- Yearly need: 3,000.
- Job: scoop three 20 mm cubes side by side, 100 g at most, off a classroom floor and lift them on a toy-sized robot car. A 60 degree turn from level must raise the front edge by at least 50 mm.
- Datum: the lift axis at mid-width; y along the axis, mm. The floor is 42.8 below it.
- Drive side: a 20 diameter horn, face at y -35.5, with four M3 threads on a 14 circle. A centre screw head, 4.2 across and 1.7 high, stands on that face and is fitted last, from outside.
- Free side: an M3 × 5 screw on the axis, fixed in a bracket that spans y 32.5 to 34. The bucket must turn on it without touching the bracket.
- Fixed parts ahead of the axis lie within 15 of it and within y ±34.
- Torque: 0.06 N m steady, 0.18 N m when blocked.
- Mass: 20 g at most. Children handle it.

Torque and lift height fix the geometry. With the lip 47 ahead of the axis and 38.5 below it, 60 degrees raises the lip by 60 mm. A 100 g load at mid-floor needs 0.049 N m at worst, and the bucket's own 17 g adds 0.006.

One laser-cut blank of 1.5 mm aluminium 5052-H32 makes floor, wall, cheeks and arms with three bends and no joints. The back wall is 66 wide against 71 between the cheeks, so it folds first and the cheeks follow. The free pivot hole is drilled last, in line with the horn.

The driven arm runs 11 past the axis to reach the second horn screw; the two screws share the blocked torque at 13 N each. Its 4.6 centre hole passes the screw head. The free arm ends in a round about its 3.2 hole and clears the bracket by 1.5.

Five teeth with 1.3 tip radii reach the floor when the lip dips 5 degrees. Slots in floor and wall save 3.4 g. The wall slots are 14.5 long and start 4 above the bend. Started only 1.5 above it they would save 0.3 g more, but folding would pull their ends out of shape.

The laser leaves every cut edge square, too sharp for children's hands. The blank is therefore deburred and its edges rounded to about 0.3 before it is folded; the free pivot hole is deburred after drilling. The model shows the edges square.

The model, in CadQuery:

```python
"""Bucket. Origin under the middle of the lip, x to the rear, z up; the lift axis is at x 47, z 38.5."""

import math
import cadquery as cq

SHEET = 1.5  # cut edges are drawn square; the blank's are rounded to about 0.3 before folding
BEND_R = 1.5
BEND_OUT = BEND_R + SHEET
EDGE_R = 1
M3_CLEAR = 3.2
BUCKET_W = 74
FLOOR_L = 27
FLOOR_W = BUCKET_W - 2 * BEND_OUT
WALL_W, WALL_H = 66, 24
TEETH, TOOTH_PITCH, TOOTH_W, TOOTH_L, TOOTH_TIP_R = 5, 11.6, 6, 3.5, 1.3
SLOTS, SLOT_PITCH, SLOT_W = 8, 8, 3.4
FLOOR_SLOT_X, FLOOR_SLOT_L = 13.8, 17.6
WALL_SLOT_Z, WALL_SLOT_L = 14.25, 14.5  # the slots start 4 above the bend, so folding leaves them straight
CHEEK_NOSE_Z = 3.5
CHEEK_KINK = (20, 24)
CHEEK_TOP_X = 22
PIVOT_X, PIVOT_Z = 47, 38.5
ARM_W, ARM_ANGLE = 11, 17
ARM_PITCH = 7
ARM_SPARE_HOLES = 3
ARM_TAIL, ARM_TAIL_R = 11, 5
ARM_CENTRE_HOLE = 4.6


def polar(r, degrees):
    return r * math.cos(math.radians(degrees)), r * math.sin(math.radians(degrees))


def across(y):
    """The workplane at y with local axes x and z; it extrudes toward -y."""
    return cq.Workplane("XZ", origin=(0, y, 0))


def corners_at(body, y, *points):
    corners = body.edges("|Y")
    return body.newObject([corners.edges(cq.selectors.NearestToPointSelector((x, y, z))).val() for x, z in points])


def make_bend(plane, turn, length):
    """A quarter bend about the workplane's origin; turn 0 is the first quadrant."""
    return (
        plane.moveTo(*polar(BEND_R, turn))
        .lineTo(*polar(BEND_OUT, turn))
        .threePointArc(polar(BEND_OUT, turn + 45), polar(BEND_OUT, turn + 90))
        .lineTo(*polar(BEND_R, turn + 90))
        .threePointArc(polar(BEND_R, turn + 45), polar(BEND_R, turn))
        .close()
        .extrude(length)
    )


def on_arm(along, aside=0):
    """A point of the cheek, measured from the pivot along and across the arm."""
    (ax, az), (bx, bz) = polar(along, ARM_ANGLE), polar(aside, ARM_ANGLE + 90)
    return PIVOT_X + ax + bx, PIVOT_Z + az + bz


def arm_edge(x, aside):
    x0, z0 = on_arm(0, aside)
    return x, z0 + (x - x0) * math.tan(math.radians(ARM_ANGLE))


def make_tooth():
    """A blunt tooth that points to -x: straight flanks, tangent to the round tip."""
    centre = TOOTH_TIP_R - TOOTH_L
    touch = math.degrees(math.atan2(TOOTH_W / 2, -centre) + math.acos(TOOTH_TIP_R / math.hypot(centre, TOOTH_W / 2)))
    x, y = polar(TOOTH_TIP_R, touch)
    return (
        cq.Workplane("XY")
        .moveTo(0, -TOOTH_W / 2)
        .lineTo(0, TOOTH_W / 2)
        .lineTo(centre + x, y)
        .threePointArc((-TOOTH_L, 0), (centre + x, -y))
        .close()
        .extrude(SHEET)
    )


def make_floor():
    tooth = make_tooth().val()
    teeth = cq.Workplane("XY").rarray(1, TOOTH_PITCH, 1, TEETH).eachpoint(lambda loc: tooth.moved(loc))
    slots = (
        cq.Workplane("XY")
        .center(FLOOR_SLOT_X, 0)
        .rarray(1, SLOT_PITCH, 1, SLOTS)
        .slot2D(FLOOR_SLOT_L, SLOT_W)
        .extrude(SHEET)
    )
    return cq.Workplane("XY").box(FLOOR_L, FLOOR_W, SHEET, centered=(False, True, False)).union(teeth).cut(slots)


def make_wall():
    """The back wall above its bend: local x is the bucket's y, local y its z."""
    plane = cq.Workplane("YZ", origin=(FLOOR_L + BEND_R, 0, 0))
    slots = (
        plane.center(0, WALL_SLOT_Z)
        .rarray(SLOT_PITCH, 1, SLOTS, 1)
        .slot2D(WALL_SLOT_L, SLOT_W, 90)
        .extrude(SHEET)
    )
    return (
        plane.center(0, (BEND_OUT + WALL_H) / 2)
        .rect(WALL_W, WALL_H - BEND_OUT)
        .extrude(SHEET)
        .edges("|X and >Z")
        .fillet(EDGE_R)
        .cut(slots)
    )


def make_cheek(y, driven):
    """A cheek with its cranked arm. The driven arm runs on past the axis to the second horn screw."""
    half = ARM_W / 2
    top, crook = arm_edge(CHEEK_TOP_X, half), arm_edge(FLOOR_L, -half)
    tail = ARM_TAIL if driven else 0
    ends = on_arm(tail, -half), on_arm(tail, half)
    outline = across(y).moveTo(0, BEND_OUT).lineTo(FLOOR_L, BEND_OUT).lineTo(*crook).lineTo(*ends[0])
    if driven:
        outline = outline.lineTo(*ends[1])
    else:
        outline = outline.threePointArc(on_arm(half), ends[1])
    cheek = outline.lineTo(*top).lineTo(*CHEEK_KINK).lineTo(0, CHEEK_NOSE_Z).close().extrude(SHEET)

    middle = y - SHEET / 2
    cheek = corners_at(cheek, middle, top, crook, CHEEK_KINK).fillet(EDGE_R)
    if driven:
        cheek = corners_at(cheek, middle, *ends).fillet(ARM_TAIL_R)
        cheek = cheek.cut(across(y).moveTo(*on_arm(0)).circle(ARM_CENTRE_HOLE / 2).extrude(SHEET))
    # the idle arm turns on the pivot screw, under its head
    holes = [on_arm(k * ARM_PITCH) for k in range(-ARM_SPARE_HOLES, 2 if driven else 1)]
    return cheek.cut(across(y).pushPoints(holes).circle(M3_CLEAR / 2).extrude(SHEET))


back_bend = make_bend(cq.Workplane("XZ", origin=(FLOOR_L, WALL_W / 2, BEND_OUT)), -90, WALL_W)
sides = [(True, -BUCKET_W / 2 + SHEET, 180, -1), (False, BUCKET_W / 2, -90, 1)]
bucket = make_floor().union(back_bend).union(make_wall())
for driven, y, turn, side in sides:
    side_bend = make_bend(cq.Workplane("YZ", origin=(0, side * FLOOR_W / 2, BEND_OUT)), turn, FLOOR_L)
    bucket = bucket.union(side_bend).union(make_cheek(y, driven))

result = bucket
```
